The drone lands on two 10 mm aluminium tubes, and we want it to stand on something softer that grips wet stone and doesn't scratch a van floor. Four of these feet go on each tube, 82 and 132 mm either side of its middle. They're pushed on from the tube's ends and must stay put without adhesive.

The joint at the middle of the tube is 14 mm across and shouldn't rest on the ground. The end cap's edge starts 9 mm outboard of the outer foot's centre. A hard landing puts 116 N on each tube, so 29 N on a foot if all four touch. They live outdoors, in sun and mud. Make 480 a year.

The feet have to grip, cushion and weather well, so I mould them in EPDM, which stands up to sun and rain. At 480 a year a small two-part press mould is worth having.

The bore is 9.6 mm on a 10 mm tube. That 4% stretch holds the ring without glue, yet it still pushes on by hand. It's 14 mm long, which leaves 2 mm to the end cap.

The outside is a barrel: 15 mm across at the crown and 12 mm at the ends. The crown stands 0.5 mm proud of the 14 mm joint, so the aircraft rests on rubber. In a hard landing the rubber may squash by more than that and let the joint touch. The crown is also where the mould parts, so each half draws off freely and there are no undercuts. The rubber is 2.7 mm thick at the crown and 1.2 mm at the ends.

The model, in FreeCAD:

```python
"""Skid ring."""

import FreeCAD as App
import Part
from FreeCAD import Vector

SKID_D = 10
SKID_RING_D = 15
SKID_RING_L = 14
RUBBER_GRIP = 0.4
RUBBER_BORE = SKID_D - RUBBER_GRIP

bottom = Vector(SKID_D / 2 + 1, 0, -SKID_RING_L / 2)
top = Vector(SKID_D / 2 + 1, 0, SKID_RING_L / 2)
crown = Part.Arc(bottom, Vector(SKID_RING_D / 2, 0, 0), top).toShape()
bore = Part.makePolygon([
    top,
    Vector(RUBBER_BORE / 2, 0, SKID_RING_L / 2),
    Vector(RUBBER_BORE / 2, 0, -SKID_RING_L / 2),
    bottom,
])
profile = Part.Face(Part.Wire([crown] + bore.Edges))
ring = profile.revolve(Vector(0, 0, 0), Vector(0, 0, 1), 360)

result = ring
Part.show(result)
```
